Please design the middle knuckle of a pocket watch's lid hinge, 300 a year. It joins the lid to the hinge pin and takes the push of the spring that opens the lid.

Measure from the hinge axis, with the shut lid lying toward +x and up as +y. The pin is 0.7 mm. Fixed knuckles face yours 3.75 mm each side of the middle. The lid's nickel silver rim wraps the upper outer quarter in a groove of 0.75 mm radius, and the ring has a groove of the same radius below.

The spring's horn is 1.6 mm wide, stands 0.4 to 0.9 mm above the axis, and wanders 0.55 mm sideways. Free, its end is at x = -0.75. It can be pushed back 1.5 mm, at 9 to 10 N per mm, and always pushes toward -x.

The lid's weight needs 2.55 N mm. It opens 90 degrees, and shutting it must push the horn back. The hinge is greased and must look gold.

The horn pushes level, so it lifts the lid only through something above the axis. I put a lug on the tube with its underside 0.5 mm up. With the lid shut, the lug's end at x = 0.6 holds the horn back 1.35 mm, which is about 13 N. On a 0.5 mm arm that gives about 6.5 N mm before friction, against 2.55 of weight.

When the lid is open, the lug has turned to stand outside the horn and still overlaps it by 0.2 mm in height, so shutting the lid pushes the horn back. The lug is 2.6 mm wide for the horn's wander.

The step under the lug is cut to 0.25 mm from the axis, to let the horn in. It opens the bore there, so the knuckle bears on the pin over 2.4 mm at each end.

The tube is 1.4 mm outside, which leaves 0.05 mm for braze, with a 0.75 mm bore and 7.4 mm length. It is turned and milled in nickel silver, like the lid, and gilded after brazing.

The part in CadQuery (millimetres):

```python
"""Lid knuckle."""

import cadquery as cq

KNUCKLE_D = 1.4
MIDDLE_L = 7.4
MIDDLE_BORE = 0.75
CAM_W, CAM_LUG, CAM_FACE, CAM_FLOOR = 2.6, 0.6, 0.5, 0.25  # the lug on the lid's knuckle, and the step under it that takes the lift spring's horn

# With the lid shut, which lies toward +x.
lug = cq.Workplane("XY").box(CAM_LUG, KNUCKLE_D / 2, CAM_W, centered=(False, False, True))
step = (
    cq.Workplane("XY")
    .box(1 - CAM_FLOOR, 1 + CAM_FACE, CAM_W, centered=(False, False, True))
    .translate((CAM_FLOOR, -1, 0))
)

knuckle = (
    cq.Workplane("XY")
    .circle(KNUCKLE_D / 2)
    .extrude(MIDDLE_L / 2, both=True)
    .union(lug)
    .faces(">Z")
    .workplane(origin=(0, 0, 0))
    .hole(MIDDLE_BORE)
    .cut(step)
)

result = knuckle
```
